Housing for a battery pack that hangs on a robot's side, inside the track loop; 60 a year.

Datum: the lid's lower rear corner on the hull's face. x runs forward, z up, w outward, in mm.

- Lid: 138 long, 114 high, 2.5 thick, with an ear up to z 126.5 round each M5, bonded on to close the pack.
- Cells: a block 129 x 74 x 67 from x 4.6, z 35, w 2.5; 1.35 kg. Leads run below it.
- Plug: in the lid at x 58, z 22; 22 across up to w 5 and 14 across up to w 14. It enters a socket in the hull, 8 deep.
- Hull threads: M4 at x 12, 50, 88, 126, z 5; M5 at x 24, 105, z 120.
- The pack slides in sideways over a rail (top at z −1, w 0 to 12) and rollers (tops at z −4.25, w 12 to 21 and 61 to 68, with a waist 3 mm lower between, at x 34.4 and 113.6 among others).
- Room: x −35 to 170, up to z 150 and w 79, except for the rear idler: a bracket at x −19 to −5, from z 78 up, w 0 to 12, and a roller 25 across at x −12, z 143, w 12 to 68.
- IP65, mud, knocks.

The case is a deep box with screw channels, ears and runners. At 60 a year it is sintered from PA12 without a mould.

Side walls are 2.5 mm and the outer face 3.5 mm, which leaves 1 mm over the cells. Long screws pass right through the case, so they clamp case and lid to the hull together. Four M4 run in 9 mm bosses along the bottom, under the cells where the leads have room; two M5 run in ears on top.

Two runners, 12 mm wide, reach down to 0.75 mm above the rollers. As the pack slides in on the rollers, they keep it 0.25 mm above the rail if it is held level, and their sloped noses lead them onto the rollers. Over about the last 25 mm its weight lies over the rollers' waists, so a hand must keep it from tipping inward onto the rail. In the outer 20 mm the case is 24 mm longer at the rear, as a hollow lip.

The M4 heads are 7 mm across in 7.2 mm holes. That is tight for a sintered part, so the holes may need a drill run through them.

Bonded shut, the case holds about half a litre of air, and one failed cell can give off several litres of hot gas, which would burst it if it had no vent. So the front wall has a 15 mm hole at z 22, w 30, below the cells. It is covered by a membrane that lets air through, keeps out water and tears at low pressure: a disc 22 mm across, bonded round the hole from inside before the case goes over the cells. A guard, sintered in one piece with the case, stands 9 mm ahead of the wall and keeps off stones and knocks. It is open above and below, by 17 x 6 mm each. Together that is 204 mm², more than the hole's 177, so the gas has a way out. Mud that packs the guard must be rinsed out.

The part in FreeCAD (millimetres):

```python
"""Left battery case, mirrored from the right one.

x runs forward and y up from the robot's origin, and -z outward from the hull's face; the brief's datum is at (-140, 41, 0).
"""

import math

import FreeCAD as App
import Part
from FreeCAD import Vector

ROLLER_PITCH = 26.4
RAIL_T = 12
BATTERY_X, BATTERY_Z, BATTERY_T, BATTERY_WALL = (-140, -2), (41, 155), 74, 2.5
BATTERY_LUGS = [(-116, 161), (-35, 161)]
BATTERY_FEET = [(x, 46) for x in range(-128, -13, 38)]
BATTERY_FOOT_SUNK = 5
BATTERY_RUNNERS, RUNNER_Z = (-4 * ROLLER_PITCH, -ROLLER_PITCH), 37.5  # they carry the pack over rollers and rail to its socket
BATTERY_VENT, VENT_D, VENT_GUARD, VENT_GUARD_T = (63, 30), 15, (17, 6, 22), 3  # in the front wall, with a membrane inside; the room under its guard is so wide, deep and high, and open above and below
SCREW = {2.5: (0.45, 2.9, 4.5, 2.5, 2), 3: (0.5, 3.4, 5.5, 3, 2.5), 4: (0.7, 4.5, 7, 4, 3), 5: (0.8, 5.5, 8.5, 5, 4), 6: (1, 6.6, 10, 6, 5), 8: (1.25, 9, 13, 8, 6)}


def outline(*corners):
    """A face through corners (a, b) or (a, b, radius)."""
    ends = []
    for before, here, after in zip(corners[-1:] + corners[:-1], corners, corners[1:] + corners[:1]):
        p, r = Vector(here[0], here[1], 0), here[2] if len(here) > 2 else 0
        if r:
            u = (Vector(before[0], before[1], 0) - p).normalize()
            v = (Vector(after[0], after[1], 0) - p).normalize()
            half = u.getAngle(v) / 2
            middle = p + (u + v).normalize() * (r / math.sin(half) - r)
            ends.append((p + u * (r / math.tan(half)), middle, p + v * (r / math.tan(half))))
        else:
            ends.append((p, None, p))
    edges = []
    for (start, middle, end), following in zip(ends, ends[1:] + ends[:1]):
        if middle is not None:
            edges.append(Part.Arc(start, middle, end).toShape())
        edges.append(Part.LineSegment(end, following[0]).toShape())
    return Part.Face(Part.Wire(edges))


def rectangle(a0, a1, b0, b1, r=0):
    return outline((a0, b0, r), (a1, b0, r), (a1, b1, r), (a0, b1, r))


def prism(face, low, high, axis="Z"):
    along, turn = {
        "X": (Vector(1, 0, 0), App.Rotation(Vector(1, 1, 1), 120)),
        "Y": (Vector(0, 1, 0), App.Rotation(Vector(1, 0, 0), 90)),
        "Z": (Vector(0, 0, 1), App.Rotation()),
    }[axis]
    face.Placement = App.Placement(along * low, turn)
    return face.extrude(along * (high - low))


def sink(steps, face, points):
    """Holes of steps (diameter, depth), down from the face at that level."""
    return [Part.makeCylinder(d / 2, depth, Vector(a, b, face - depth)) for a, b in points for d, depth in steps]


def counterbored(m, depth, sunk, face, points):
    return sink([(SCREW[m][2] + 0.5, sunk), (SCREW[m][1], depth)], face, points)


def make_right_battery_case():
    (x0, x1), (z0, z1), wall = BATTERY_X, BATTERY_Z, BATTERY_WALL
    case = prism(rectangle(x0 - 24, x1, z0, z1, 4), BATTERY_T - 20, BATTERY_T)
    case = case.makeChamfer(1.5, [e for e in case.Edges if e.CenterOfMass.z > BATTERY_T - 0.01])
    case = case.fuse(prism(rectangle(x0, x1, z0, z1, 4), wall, BATTERY_T - 20)).removeSplitter()
    for x, z in BATTERY_LUGS:
        case = case.fuse(prism(outline((x - 22, z1 - 1), (x + 22, z1 - 1), (x, z + 8, 7)), wall, BATTERY_T - 3)).removeSplitter()
    case = case.cut(prism(rectangle(x0 + wall, x1 - wall, z0 + wall, z1 - wall, 2), wall, BATTERY_T - wall - 1))
    case = case.cut(prism(rectangle(x0 - 21, x0 - 1, z0 + 8, z1 - 8, 3), BATTERY_T - 20, BATTERY_T - 4))
    for x, z in BATTERY_FEET:
        case = case.fuse(Part.makeCylinder(4.5, BATTERY_T - 2 - wall, Vector(x, z, wall))).removeSplitter()
    for x in BATTERY_RUNNERS:
        runner = outline((z0 + 1, RAIL_T + 1), (z0, RAIL_T + 1), (RUNNER_Z, RAIL_T + 8), (RUNNER_Z, BATTERY_T - 8), (z0 + 1, BATTERY_T - 4))
        case = case.fuse(prism(runner, x - 6, x + 6, "X")).removeSplitter()

    cuts = [prism(rectangle(x - 1.5, x + 1.5, z0, z1), BATTERY_T - 1.5, BATTERY_T) for x in (x0 + 2, -57)]
    cuts += [prism(rectangle(x0 - 19, x0 - 5, z, z + 2), BATTERY_T - 1, BATTERY_T) for z in (138, 142, 146)]
    cuts += [prism(rectangle(x, x + 2, 58, 72), BATTERY_T - 1, BATTERY_T) for x in (-17, -13, -9)]
    cuts.append(prism(rectangle(-96, -60, z0, z0 + 5), BATTERY_T - 1.5, BATTERY_T))
    cuts.append(prism(rectangle(-98, -70, 62, 132, 2), BATTERY_T - 0.8, BATTERY_T))
    cuts += counterbored(5, BATTERY_T, 1, BATTERY_T - 3, BATTERY_LUGS)
    cuts += sink([(7.2, BATTERY_FOOT_SUNK), (SCREW[4][1], BATTERY_T)], BATTERY_T, BATTERY_FEET)
    for cutter in cuts:
        case = case.cut(cutter)

    (z, out), (wide, deep, high), thick = BATTERY_VENT, VENT_GUARD, VENT_GUARD_T
    near, far, front = out - wide / 2, out + wide / 2, x1 + deep
    guard = outline((x1 - 1, near - thick), (front + thick, near - thick, 4), (front + thick, far + thick, 4), (x1 - 1, far + thick),
                    (x1 - 1, far), (front, far, 1), (front, near, 1), (x1 - 1, near))
    case = case.fuse(prism(guard, z - high / 2, z + high / 2, "Y")).removeSplitter()
    case = case.cut(Part.makeCylinder(VENT_D / 2, wall, Vector(x1 - wall, z, out), Vector(1, 0, 0)))
    return case.removeSplitter()


result = make_right_battery_case().mirror(Vector(0, 0, 0), Vector(0, 0, 1))
Part.show(result)
```
